On a washable vest, one textile piece must hold the lower end of a stiff back plate against the padding and still let the plate be drawn out lengthways by hand. The plate is 78 mm wide and 10 mm thick at this place, in a waist 30 mm long that shallow notches form in its lower end, which is 88 mm wide and has to pass through the textile too, and the fabric padding under it is 172 mm wide and 4 mm thick. The plate lifts away from the back with up to 101 N here, through shifts of bending and sweat; 300 pieces a year.

Since the plate is slid out for washing, the textile is a closed passage on the padding, with no buckle to press on the back. I use 25 mm webbing, 1.5 mm thick, which fits the 30 mm waist with room to settle in the notches.

It runs flat on the padding, rises at the plate's edge, crosses 10 mm above the padding and comes down on the other side. The height equals the plate's thickness, so the plate sits snugly and doesn't rattle. Below the waist the plate is 88 mm wide. To pass over that on flat padding, the webbing would need about 109 mm between its feet, and it has 105 mm. So the plate's end must be pressed about 2 mm into the 4 mm padding as it is drawn out. This is to be tried by hand on the first vest. If the plate sticks, it is drawn out about 8° askew, one corner after the other: the webbing then crosses only about 84 mm at a time and needs 106 mm, so less than 1 mm of pressing is enough. The webbing gets no longer, as 4 mm more would let the plate lift about 3 mm off the padding.

Each end has a flat foot 34 mm long for stitching. The 101 N are shared by two feet, about 51 N each, and a patch of 34 × 25 mm has room for a boxed seam. The feet end 81 mm from the centre, within the padding's half width of 86 mm.

The webbing is cut to length with a hot blade, which seals the ends against fraying in the wash.

The model, in CadQuery:

```python
"""Plate band. Sewn to the back pad; the plate's tail is tucked through it."""

import math
import cadquery as cq

BACK_PLATE_T = 10
PLATE_WAIST = 39
BAND_FOOT = 36
WEB_T = 1.5
WEB_W = 25
BEND_R = 2.5


def both_ways(half):
    """A pattern that is symmetric along its line, from the corners of one half."""
    return half + [(-x, y) for x, y in half[::-1]]


BAND_HIGH, BAND_RAMP = BACK_PLATE_T + WEB_T / 2, PLATE_WAIST + WEB_T + 4.5
BAND_END = BAND_RAMP + BAND_FOOT

# The sheet's corners lie off the corners of its middle line by the mitre of the bend.
slope = math.atan2(BAND_HIGH - WEB_T / 2, BAND_RAMP - PLATE_WAIST - WEB_T)
mitre = WEB_T / 2 * math.tan(slope / 2)
upper = both_ways([(-BAND_END, WEB_T), (-BAND_RAMP - mitre, WEB_T), (-PLATE_WAIST - WEB_T - mitre, BACK_PLATE_T + WEB_T)])
lower = both_ways([(-BAND_END, 0), (-BAND_RAMP + mitre, 0), (-PLATE_WAIST - WEB_T + mitre, BACK_PLATE_T)])


def at_bend(edge):
    return abs(edge.Center().x) < BAND_RAMP + BAND_FOOT / 2


strap = cq.Workplane("XY").polyline(upper + lower[::-1]).close().extrude(WEB_W / 2, both=True)

# Inside of the bends, then outside
strap = strap.edges("|Z and (not (<Y or >Y))").filter(at_bend).fillet(BEND_R - WEB_T / 2)
strap = strap.edges("|Z and (<Y or >Y)").filter(at_bend).fillet(BEND_R + WEB_T / 2)

result = strap
```
